A hand-turned screw holds an arm support to a table by pressing a swivelling shoe up under the top. It runs in an M10 thread through a jaw 11 mm thick, and must carry the shoe from the jaw's upper face to 42 mm above it. Measured up from the shoe's underside, the shoe has a 45 degree seat, 10 mm wide at the bottom, that narrows to a 7.1 mm hole; at 4.5 mm this opens into a recess 11 mm across. The shoe must turn freely and not drop off. A plastic knob below has a bore of 8.3 mm, 15.5 mm deep, crossed by a 3.3 mm hole 5 mm from its upper face. The screw presses with 1.3 kN at about 2.5 N m, indoors, and is wiped clean. The maker needs 200 a year.

The thread has to be 42 + 11 = 53 mm long. At 1.3 kN an M10 thread's stress area of 58 mm² sees only 22 MPa, so strength doesn't choose the material. I take 303 stainless, which turns freely and needs no plating that the jaw would rub off.

The upper end copies the shoe's seat: a 45 degree cone from 10 to 7 mm carries the thrust, and a 7 mm journal guides the shoe. The journal ends at 4.7 mm, 0.2 mm above the shoe's web. A button-head screw in its M4 thread therefore tightens on the journal and leaves the shoe free to turn. It must be the flanged kind, ISO 7380-2: a plain M4 button head is 7.24 to 7.6 mm across and may lap the shoe's 7.1 mm hole by only 0.07 mm a side, while the 9.4 mm flange laps it by about 1 mm and fits in the 11 mm recess.

The lower end is an 8 mm stub, 15 mm long, for the knob. A 3 mm dowel, pressed through it 5 mm below the thread, carries the torque. Both ends are turned close to the collet, and the long thread is cut against the tailstock.

CAD program (CadQuery, mm):

```python
"""Clamp screw."""

import cadquery as cq

DOWEL_PRESS = 0.02
PITCH = {3: 0.5, 4: 0.7, 5: 0.8, 6: 1, 10: 1.5}
TAP_DRILL = {3: 2.5, 4: 3.3, 5: 4.2, 6: 5, 10: 8.5}
CLAMP_THREAD = 53
SHOE_WEB = 4.5
SHOE_THREAD = 9.5
JOURNAL_D = 7
CLAMP_STUB_D = 8
CLAMP_STUB_L = 15
CLAMP_PIN_AT = 5
CLAMP_PIN_D = 3


def half_section(*points):
    """The section of a round piece, from (radius, height) corners."""
    return cq.Workplane("XZ").polyline(points).close()


def drill_depth(size, depth):
    return depth + 3 * PITCH[size]


def tapped(size, depth):
    """A blind tapped hole, down from the origin."""
    r, core, floor = size / 2, TAP_DRILL[size] / 2, -drill_depth(size, depth)
    return half_section(
        (0, 0), (r, 0), (r, -depth), (core, -depth), (core, floor), (0, floor - 0.6 * core)
    ).revolve(360, (0, 0), (0, 1))


def make_clamp_screw():
    j, s, top, end = JOURNAL_D / 2, CLAMP_STUB_D / 2, SHOE_WEB + 0.2, -CLAMP_THREAD - CLAMP_STUB_L
    screw = half_section(
        (0, top),
        (j - 0.3, top),
        (j, top - 0.3),
        (j, 5 - j),
        (5, 0),
        (5, 1 - CLAMP_THREAD),
        (s, -CLAMP_THREAD),
        (s, end + 0.5),
        (s - 0.5, end),
        (0, end),
    ).revolve(360, (0, 0), (0, 1))
    pin_hole = (
        cq.Workplane("YZ", origin=(0, 0, -CLAMP_THREAD - CLAMP_PIN_AT))
        .circle((CLAMP_PIN_D - DOWEL_PRESS) / 2)
        .extrude(CLAMP_STUB_D, both=True)
    )
    return screw.cut(tapped(4, SHOE_THREAD).translate((0, 0, top))).cut(pin_hole)


result = make_clamp_screw()
```
